We need the part that takes a motor's torque along a robot's forearm to its wrist. It turns at up to 3,500 rpm and passes 35 N m at peak.

At each end it takes a steel end piece with a seat 31.05 mm in diameter and 24 mm long, behind a shoulder. The two shoulders are 950.8 mm apart, and your part fills that length. It runs inside a tube, 39 mm in bore, which turns at its own speed; they must never touch. The end pieces sit on slim shafts, so don't count on stiff ends. Dry inside, no lubricant. 500 a year.

Speed decides this part, not torque: 35 N m puts only 11 MPa of shear on its thinnest section. A long shaft must stay below its whirling speed, and that rises with diameter and falls with useless metal in the middle.

So the tube is as wide as its surroundings sensibly allow: 35 mm outside, 2 mm clear all round, with a 30 mm bore. Pinned at its ends it whirls near 6,200 rpm; a solid bar of 35 mm would whirl near 4,700. The margin over 3,500 rpm is there for the slim end shafts, and still has to be tested.

Drawn precision tube in C45 is sawn to 950.8 mm. Both ends are opened to 31 mm, 26 mm deep, so the end pieces press in with 0.05 mm and stop on their shoulders. That grip carries over 100 N m, so no key or weld disturbs the balance.

Sawing and boring alone won't do. Drawn tube may be bowed by 1.5 mm in a metre, so 1.4 mm here, and at 3,500 rpm that grows by half, to 2.1 mm: it would touch the tube around it. Each tube must be straightened until its middle runs out by 0.3 mm at most, then balanced with both end pieces pressed in. The tube around it is drawn too, and may be bowed by 1.6 mm, which at speed could close the 2 mm gap by itself: it needs the same straightening.

CAD program (build123d, mm):

```python
"""Inner tube. It lies along z, with the wrist toward -z; its ends, at the two shoulders, are at z = -975 and z = -24.2."""

import math
from collections import namedtuple
from functools import cache
from build123d import *

CUT = Mode.SUBTRACT


def contour(points):
    """A closed wire through corners (x, y) or (x, y, radius)."""
    turns = []
    for before, here, after in zip([points[-1], *points], points, [*points[1:], points[0]]):
        p = Vector(*here[:2])
        u, v = (Vector(*before[:2]) - p).normalized(), (Vector(*after[:2]) - p).normalized()
        r, half = here[2] if len(here) > 2 else 0, math.radians(u.get_angle(v)) / 2
        turns.append((p + u * (r / math.tan(half)), p + (u + v).normalized() * (r / math.sin(half) - r), p + v * (r / math.tan(half))) if r else (p,))
    edges = []
    for turn, following in zip(turns, [*turns[1:], turns[0]]):
        if len(turn) == 3:
            edges.append(Edge.make_three_point_arc(*turn))
        if (following[0] - turn[-1]).length > 1e-6:
            edges.append(Edge.make_line(turn[-1], following[0]))
    return Wire(edges)


def sketch(outline):
    return Face(outline if isinstance(outline, Wire) else contour(outline))


def turned(profile, plane=Plane.XY, mode=Mode.ADD):
    revolve(plane * (Plane.XZ * sketch(profile)), Axis(plane.origin, plane.z_dir), mode=mode)


def rod(d, low, high, plane=Plane.XY, at=(0, 0)):
    return Solid.make_cylinder(d / 2, high - low, Plane(plane.from_local_coords((*at, low)), plane.x_dir, plane.z_dir))


def rounds(d, low, high, plane=Plane.XY, at=((0, 0),), mode=Mode.ADD):
    add([rod(d, low, high, plane, p) for p in at], mode=mode)


def band(inner, outer, low, high, edge=0):
    """The half section of a ring, with its edges broken."""
    a, b = inner / 2, outer / 2
    if not edge:
        return [(a, low), (b, low), (b, high), (a, high)]
    inside = [(a + edge, high), (a, high - edge), (a, low + edge), (a + edge, low)] if a else [(0, high), (0, low)]
    return [(b - edge, low), (b, low + edge), (b, high - edge), (b - edge, high), *inside]


SHAFT = 15  # the thin shafts of the wrist drive
Bearing = namedtuple("Bearing", "name bore outer wide")
B6010 = Bearing("6010", 50, 80, 16)
QUILL = 30
HUB = B6010.bore
CUP_NOSE = 20  # the shaft in the rear end of each wider tube runs on so far past that joint, to hold a bearing for the shaft inside it
Tube = namedtuple("Tube", "outer bore rear front stub enters")  # stub, enters: the size of the splined shaft that the front end piece slides on, and how far it goes in
OVERLAP = 32
END_HEAD = 8
TUBE_FIT = 0.05
THRUST_WASHER = 2
END_PLAY = 0.1
THRUST = THRUST_WASHER + END_PLAY
OUTER_TUBE = Tube(60, HUB, 92, -1066, 44, 24)
MIDDLE_TUBE = Tube(45, 40, OUTER_TUBE.rear - OVERLAP - CUP_NOSE - THRUST, -1030, QUILL, 28)
INNER_TUBE = Tube(35, 31, MIDDLE_TUBE.rear - OVERLAP - CUP_NOSE - THRUST, -983, SHAFT, 32)


def tube_seats(t):
    """At the front and at the rear: the tube's end, the way into it, the bore there and its depth. The outer tube sits right on its hub."""
    rear = (t.rear, -1, t.bore - TUBE_FIT, OVERLAP + 2) if t is OUTER_TUBE else (t.rear - END_HEAD, -1, t.bore, OVERLAP - END_HEAD + 2)
    return (t.front + END_HEAD, 1, t.bore, OVERLAP - END_HEAD + 2), rear


@cache
def make_drive_tube(t):
    with BuildPart() as tube:
        turned(band(t.bore - 1, t.outer, *(seat[0] for seat in tube_seats(t))))
        for z, way, d, deep in tube_seats(t):
            rounds(d, *sorted((z, z + way * deep)), mode=CUT)
    return tube.part


result = make_drive_tube(INNER_TUBE)
```
